- Carries a rack of microscope slides into and out of solvent baths. The rack must lift off by hand at any height, and must stay behind unharmed if it lands on a closed bath.
- Datums: the front face of the lift slide that it is screwed to, and the lift guide's centre line, midway between the two screws. The slide itself reaches 46 mm to the left of that line and 27 mm to the right.
- Slide: 4.5 mm holes at ±21 mm on one level, with screws from behind. Guide screw heads, 6.5 mm recesses, lie 12.5 mm above and below that level.
- Screw guard: a fixed sheet that the arm passes on its way up and down. Its front is 3 mm in front of the slide's face, and it reaches from 28 mm left of the centre line outward.
- Rack: centre 99 mm in front of the datum. Its two end plates are 1.5 mm thick, 116.5 mm apart between centres. Each has a neck 62.4 mm wide under shoulders 80 mm wide, which rest 2 mm above the screws' level.
- Rated load 30 N, shared by four shoulders.
- At the lowest point, neighbouring lids are 20.7 mm below the screws' level.
- Ethanol and xylene drip on it; it is wiped clean.
- 200 a year.

A rack that must come off freely cannot be latched, so I carry it on an open fork and let its weight hold it. The outline is flat: 12 mm 6061-T6, laser cut, with the rear face and notches milled, then anodised. Milling the rear face square keeps the prongs level.

The prongs are 63 mm apart, which leaves 0.3 mm beside each neck, and 80 mm across outside, like the shoulders. Four notches, 4 mm deep with 45° sides, lead the end plates onto a 3 mm wide floor. They hold the rack front to back and the prongs hold it sideways, yet nothing holds it from above.

At the rear notch a prong is 8.5 x 8 mm. The front shoulder's load gives 7.5 x 118 / 91 = 10 MPa there.

The root is 52 mm wide and fits between the guide screws' heads. It clears the screw guard by 2 mm at the side, and the wider fork passes 4 mm in front of the guard. Its two M4 threads are 12 mm deep. The rack tries to tip the joint over its lower edge: 30 x 99 / 6 / 2 = about 250 N a screw.

CAD program (CadQuery, mm):

```python
"""Arm. An open fork. The rack lies in its notches by weight: it lifts straight out at any height, and stays behind if it lands on a lid.

The centre line is at x = 0, the slide's front face at y = 249 with the rack toward -y, and the screws' level at z = 408.
"""

import cadquery as cq

ROW_Y = 150
BEAM_Y = 311
GUIDE_H = 16
PLATE_T = 10
PLATE_BACK = BEAM_Y - GUIDE_H
PLATE_Y = PLATE_BACK - PLATE_T
ARM_Z = 408
ARM_T = 12
ARM_TIP = 75
FORK_IN, FORK_OUT, FORK_ROOT, NOTCH_W, NOTCH = 31.5, 40, 26, 3, 4
SLIDE_T = 20
SLIDE_BACK = PLATE_Y - GUIDE_H
SLIDE_Y = SLIDE_BACK - SLIDE_T
BASKET_L = 118
EAR_T = 1.5
EAR_Y = (BASKET_L - EAR_T) / 2
THREAD_PITCH = {3: 0.5, 4: 0.7, 5: 0.8}
SIDES = (-1, 1)

ARM_FIX = [(0, s * (FORK_ROOT - 5)) for s in SIDES]


def tap(work, places, d, depth, run_out=3):
    """Blind threads, drilled run_out pitches deeper."""
    pitch = THREAD_PITCH[d]
    return (
        work.pushPoints(places).hole(d, depth)
        .pushPoints(places).hole(d - pitch, depth + run_out * pitch)
    )


def arm_blank():
    half = [(FORK_IN, SLIDE_Y - 24), (FORK_IN, ARM_TIP), (FORK_OUT, ARM_TIP), (FORK_OUT, SLIDE_Y - 7), (FORK_ROOT, SLIDE_Y - 7), (FORK_ROOT, SLIDE_Y)]
    return (
        cq.Workplane("XY", origin=(0, 0, ARM_Z))
        .polyline(half + [(-x, y) for x, y in half[::-1]])
        .close()
        .extrude(ARM_T / 2, both=True)
        .edges("|Z")
        .edges("not >Y")
        .fillet(3)
    )


arm = arm_blank()
for s in SIDES:
    notch = (
        cq.Workplane("YZ", origin=(0, ROW_Y + s * EAR_Y, ARM_Z + ARM_T / 2))
        .polyline([
            (-NOTCH_W / 2 - NOTCH, 0),
            (-NOTCH_W / 2, -NOTCH),
            (NOTCH_W / 2, -NOTCH),
            (NOTCH_W / 2 + NOTCH, 0),
        ])
        .close()
        .extrude(FORK_OUT, both=True)
    )
    arm = arm.cut(notch)

back = cq.Workplane("ZX", origin=(0, SLIDE_Y, ARM_Z))
result = tap(arm.copyWorkplane(back), ARM_FIX, 4, 12)
```
